- Purpose: helps a bait boat's hopper open and, with the hopper's own weight, takes it over the last part of its travel onto the stops.
- Place: on a 3.6 mm hinge pin, between knuckles 11.4 mm apart. The deck lies 3.6 mm below the pin's axis.
- Bears on: the inner faces of two hinge leaves. With the hopper shut they are parallel, 1.9 mm below and above the axis, and run forward from 4 to 17 mm. Studs stand 13 mm to each side of the hinge's middle.
- Travel: 115.5°. Shutting the hopper winds the spring.
- Torque: at least 30 N mm shut, and still a little at full opening.
- Life: thousands of openings, often stored shut and wet.
- Quantity: 40,000 a year.

Torque, a long travel and a space only 11.4 mm long pull against each other. Thin wire with many turns settles it: 0.8 mm stainless 301, 11.6 turns on a mean diameter of 5 mm. The coil is 10.7 mm long.

- Rate: 0.8⁴ x 185,000 / (64 x 5 x 11.6) = 20.4 N mm per radian. Wound by 120° when shut, it gives about 43 N mm. After 115.5° of travel, 4.5° of winding remain, so it still pushes.
- Bending stress when shut is 32 x 43 / (π x 0.8³) = 855 MPa, about 970 with curvature. Spring wire this thin bears that in storage.
- Outside, the coil is 5.8 mm shut and, unwound, 5.9 mm open. Centred on the pin, it clears the deck by 0.7 and 0.63 mm. Inside, it is 4.2 mm shut, so it never grips the pin.
- That leaves it loose by 0.3 mm to each side shut and 0.37 mm open, and the legs' forces, one at each end, tilt it. The pin stops it with 0.4 and 0.26 mm still left to the deck. A coil of 5.7 mm mean diameter would be loose by 0.65 mm with only 0.35 mm to the deck, and would rub there before the pin stopped it.

Each leg leaves the coil at a slant of 20° and is cranked to lie flat on its leaf, ending 10.5 mm from the axis. It lies flat from 3.7 mm, so its bend clears the leaf's edge at 4 mm; on the 5.7 mm coil it would lie flat only from 4.7 mm, and its bend would run 0.1 mm into that edge. There are no hooks, which would add sharp bends at the most stressed places.

CAD program (FreeCAD, mm):

```python
"""Hinge spring. Coiled about X, as it sits with the hopper shut, wound up by its preload; it unwinds as the hopper tips. Each leg is cranked to lie on its leaf."""

import FreeCAD as App
import Part
from FreeCAD import Vector
from math import cos, radians, sin

SIDES = (-1, 1)  # the leg below the axis, the leg above it
LEAF_T = 1.2
KNUCKLE_R = 3.1
WIRE_D = 0.8
COIL_R = 2.5  # close enough round the 3.6 mm pin that the pin stops it before the deck does
COIL_PITCH = 0.85
COILS = 11
LEG_SLANT = 20
LEG_BEND_R = 3
LEG_TIP = 10.5
COIL_ANGLE = 360 * COILS + 180 + 2 * LEG_SLANT
COIL_L = COIL_PITCH * COIL_ANGLE / 360
LEG_Z = KNUCKLE_R - LEAF_T - WIRE_D / 2
LEG_RUN = (COIL_R * cos(radians(LEG_SLANT)) - LEG_Z - LEG_BEND_R * (1 - cos(radians(LEG_SLANT)))) / sin(radians(LEG_SLANT))
LEG_FLAT = LEG_TIP - (COIL_R + LEG_BEND_R) * sin(radians(LEG_SLANT)) - LEG_RUN * cos(radians(LEG_SLANT))

slant = radians(LEG_SLANT)
coil = Part.makeHelix(COIL_PITCH, COIL_L, COIL_R)
x_dir = Vector(0, sin(slant), -cos(slant))
z_dir = Vector(-1, 0, 0)
coil.Placement = App.Placement(Vector(COIL_L / 2, 0, 0), App.Rotation(x_dir, z_dir.cross(x_dir), z_dir, "ZXY"))

legs = []
for s in SIDES:
    on_coil = Vector(-s * COIL_L / 2, COIL_R * sin(slant), s * COIL_R * cos(slant))
    crank = on_coil + Vector(0, cos(slant), -s * sin(slant)) * LEG_RUN
    mid_bend = Vector(
        on_coil.x,
        LEG_TIP - LEG_FLAT - LEG_BEND_R * sin(slant / 2),
        s * (LEG_Z + LEG_BEND_R * (1 - cos(slant / 2))),
    )
    flat = Vector(on_coil.x, LEG_TIP - LEG_FLAT, s * LEG_Z)
    tip = Vector(on_coil.x, LEG_TIP, s * LEG_Z)
    points = [on_coil, crank, mid_bend, flat, tip]
    if s < 0:
        points.reverse()  # the wire runs in along this leg and out along the other
    legs.append([
        Part.LineSegment(points[0], points[1]).toShape(),
        Part.Arc(points[1], points[2], points[3]).toShape(),
        Part.LineSegment(points[3], points[4]).toShape(),
    ])

path = Part.Wire(legs[0] + coil.Edges + legs[1])
start = Vector(COIL_L / 2, LEG_TIP, -LEG_Z)
profile = Part.Wire([Part.makeCircle(WIRE_D / 2, start, Vector(0, -1, 0))])
spring = path.makePipeShell([profile], True, False)

result = spring
Part.show(result)
```
